A toy robot's neck is two plates that clamp a flat lug at each end, one on the body and one on the head. This is the second plate, which closes the clamp. Datum: midway between the pivots, on the lugs' middle plane.

- Lugs: 3.0 mm thick, 2.9 mm radius, pivots at x ±7.5 mm. The faces toward this plate have 24 radial notches, 0.5 mm wide and 0.2 mm deep, from 2.0 mm radius outward.
- The first plate's inner face is 1.8 mm beyond the middle plane. Its 3.0 mm pivot pins reach 3.4 mm to this side.
- It also has two hooks, 3.0 mm wide at the root and 2.5 mm at the barbs, with outer faces at y ±1.75 mm. Their barbs catch at 3.4 mm and stand out 0.45 mm.
- Each pivot must hold 2.6 mN m, yet turn by hand, even after months in the sun.
- Snaps on without tools; 200,000 a year.

The clamp has to be a spring, so this plate is a leaf of acetal, 1.6 mm thick. Its inner face is 1.8 mm from the middle plane and its outer face at 3.4 mm, where the barbs catch.

Round each 3.2 mm pivot hole a pad stands 0.425 mm proud. That is 0.125 mm more than the gap to the lug, so the leaf bends and presses with about 3 x 2,600 x 2.05 x 0.125 / 7.5³ = 4.7 N. With the first plate pressing back, friction holds roughly 2 x 0.2 x 4.7 x 2.2 = 4.1 mN m.

Acetal creeps and that force will fade. So each pad also carries four ridges, 0.2 mm high, which click into the notches every 15 degrees.

The central window is 3.3 x 3.6 mm. The hooks pass it with slight play and their barbs lap its edges by 0.4 mm. The plate widens to 10 mm there to make up for the opening. All features lie along the pull of a simple two-part mould.

The part in FreeCAD (millimetres):

```python
"""Holed neck half. z = 0 is its inner face, 1.8 mm from the lugs' middle plane, and z points away from the lugs."""

import FreeCAD as App
import Part
from FreeCAD import Vector

HOLE = 3.2
NECK_LENGTH = 15.0
LUG_THICK = 3.0
LUG_R = 2.9
NECK_PLATE, NECK_GAP, NECK_SQUEEZE = 1.6, 1.8, 0.25  # the halves are leaf springs, spread by NECK_SQUEEZE at each lug
CLICK_WIDTH = 0.5
CLICK_DEPTH = 0.2
RIDGE_RADII = (2.1, 2.6)
HOOK_WIDTH, HOOK_OUT = 3.0, 1.75


def profile(points):
    """A closed outline through the points, on a plane."""
    return Part.Face(Part.makePolygon(points + points[:1]))


def slot(length, width):
    """A slot round the origin, with its length between the centres of its ends."""
    x, r = length / 2, width / 2
    return Part.Face(Part.Wire([
        Part.makeLine(Vector(-x, -r, 0), Vector(x, -r, 0)),
        Part.Arc(Vector(x, -r, 0), Vector(x + r, 0, 0), Vector(x, r, 0)).toShape(),
        Part.makeLine(Vector(x, r, 0), Vector(-x, r, 0)),
        Part.Arc(Vector(-x, r, 0), Vector(-x - r, 0, 0), Vector(-x, -r, 0)).toShape(),
    ]))


def clicks(count, inner, outer):
    """Radial ridges of V section round the z axis, which point down from z = 0."""
    section = [(-CLICK_WIDTH / 2, 0.1), (-CLICK_WIDTH / 2, 0), (0, -CLICK_DEPTH), (CLICK_WIDTH / 2, 0), (CLICK_WIDTH / 2, 0.1)]
    ridge = profile([Vector(inner, y, z) for y, z in section]).extrude(Vector(outer - inner, 0, 0))
    return [ridge.rotated(Vector(0, 0, 0), Vector(0, 0, 1), i * 360 / count) for i in range(count)]


ends = [(-NECK_LENGTH / 2, 0), (NECK_LENGTH / 2, 0)]
pad = (LUG_THICK - NECK_SQUEEZE) / 2 - NECK_GAP

middle = [(-6, 2.9), (-2, 5), (2, 5), (6, 2.9), (6, -2.9), (2, -5), (-2, -5), (-6, -2.9)]
half = slot(NECK_LENGTH, 6.0).extrude(Vector(0, 0, NECK_PLATE))
half = half.fuse(profile([Vector(x, y, 0) for x, y in middle]).extrude(Vector(0, 0, NECK_PLATE))).removeSplitter()

# Friction pads
half = half.multiFuse([Part.makeCylinder(LUG_R - 0.2, -pad, Vector(*end, pad)) for end in ends]).removeSplitter()

for end in ends:
    half = half.cut(Part.makeCylinder(HOLE / 2, NECK_PLATE - pad + 2, Vector(*end, pad - 1)))

# Four ridges on each pad click into the lugs' notches
ridges = [ridge.translated(Vector(*end, pad)) for end in ends for ridge in clicks(4, *RIDGE_RADII)]
half = half.multiFuse(ridges).removeSplitter()

half = half.cut(Part.makeBox(HOOK_WIDTH + 0.3, 2 * HOOK_OUT + 0.1, NECK_PLATE, Vector(-HOOK_WIDTH / 2 - 0.15, -HOOK_OUT - 0.05, 0)))

result = half
Part.show(result)
```
